Feed four parallel motor coils from one plug contact. The conductor stands in a plastic groove of 57 mm mean radius, 1.6 mm wide and 6 mm deep, and carries 13 A continuously and 43 A for short periods. Counting anticlockwise from the plug, seen from the groove's open side, coil wires of 1.25 mm arrive at 20, 110, 200 and 290 degrees, 11 mm above the groove's floor, and are resistance-fused there. The plug takes a standard 9.5 × 1.2 mm tab, and latches in a 2 mm hole 13.5 mm above the floor. Annual quantity is 2,000.

The plug's tab is 1.2 mm thick, so I make the whole conductor from 1.2 mm copper and cut the tab in one piece with it. That saves a joint which would carry all 43 A. The blank is laser-cut, because 2,000 a year do not call for a die, then rolled to 57 mm radius, pressed flat at the tab and tinned.

The strip is 5 mm high. Next to the tab it carries the full current: 13 / 6 = 2.2 A/mm² continuously and 7.2 A/mm² at the peak, which is acceptable for short periods.

The tab is 9.5 mm wide and 19 mm high, with bevelled corners to enter the plug and the 2 mm latch hole. The hoop's curve would bow it by 9.5² / (8 × 57) = 0.2 mm across its width, and the plug takes a flat tab, so it is flat from the strip's top edge up. It stands 0.1 mm inward of the 57 mm radius, midway in that bow, so its lowest millimetre, which is still in the groove, clears both walls by 0.1 mm. Four forks rise to 15 mm. Their 1.4 mm slots are 4 mm deep and hold the wires at 11 mm, clear of the plastic while they are fused. The hoop stops just past the last fork and covers 301 degrees.

CAD program (OpenSCAD, mm):

```openscad
// U ring. z = 0 is the groove's floor; the strip starts at +x, and the plug's tab stands 6.8 degrees anticlockwise from there.

$fn = 360;

LEAD_IN = 0.5;
SLOTS = 12;
SLOT_ANGLE = 360 / SLOTS;
radius = 57;
RING_T = 1.2;
RING_H = 5;
RING_TAIL = 2;
FORK_W = 5;
FORK_H = 15;
FORK_SLOT_W = 1.4;
FORK_SLOT_L = 4;
FORK_ANGLE = 5;
// IEC 61210 tab 9.5 x 1.2
BLADE_W = 9.5;
BLADE_H = 19;
BLADE_TIP = 1.2;
BLADE_HOLE = 2;
BLADE_HOLE_H = 13.5;
BLADE_ANGLE = 255;

function symmetric(half) = concat(
    [for (p = half) [-p[0], p[1]]],
    [for (i = [len(half) - 1 : -1 : 0]) half[i]]
);

FORK = symmetric([
    [FORK_W / 2, RING_H],
    [FORK_W / 2, FORK_H - LEAD_IN],
    [FORK_W / 2 - LEAD_IN, FORK_H],
    [FORK_SLOT_W / 2 + LEAD_IN, FORK_H],
    [FORK_SLOT_W / 2, FORK_H - 2 * LEAD_IN],
    [FORK_SLOT_W / 2, FORK_H - FORK_SLOT_L]
]);
BLADE = symmetric([
    [BLADE_W / 2, RING_H],
    [BLADE_W / 2, BLADE_H - BLADE_TIP],
    [BLADE_W / 2 - BLADE_TIP, BLADE_H]
]);
PHASES = "UVW";

// Angles of the forks from the plug's tab
fork_angles = [
    for (k = [0 : len(PHASES) : SLOTS - 1])
        (k * SLOT_ANGLE + FORK_ANGLE - BLADE_ANGLE + 360) % 360
];

// The strip runs on past its first and last tabs
before = (BLADE_W / 2 + RING_TAIL) / radius * 180 / PI;
after = (FORK_W / 2 + RING_TAIL) / radius * 180 / PI;
arc = before + max(fork_angles) + after;

bow = BLADE_W ^ 2 / 8 / radius; // of the hoop, across the tab's width

module strip(height) {
    rotate_extrude(angle = arc)
        translate([radius - RING_T / 2, 0])
            square([RING_T, height]);
}

// Stands an outline upright, facing outwards, at an angle from the strip's start
module upright(angle, distance, thickness) {
    rotate([0, 0, angle])
        translate([distance, 0, 0])
            rotate([90, 0, 90])
                linear_extrude(height = thickness, center = true)
                    children();
}

union() {
    // The forks follow the hoop's curve
    intersection() {
        strip(BLADE_H);
        for (angle = fork_angles)
            upright(before + angle, radius, 2 * RING_T)
                polygon(FORK);
    }

    // The plug's tab is pressed flat, midway in the bow; the press blends its foot into the strip
    upright(before, radius - bow / 2, RING_T)
        difference() {
            polygon(BLADE);
            translate([0, BLADE_HOLE_H])
                circle(d = BLADE_HOLE);
        }

    strip(RING_H);
}
```
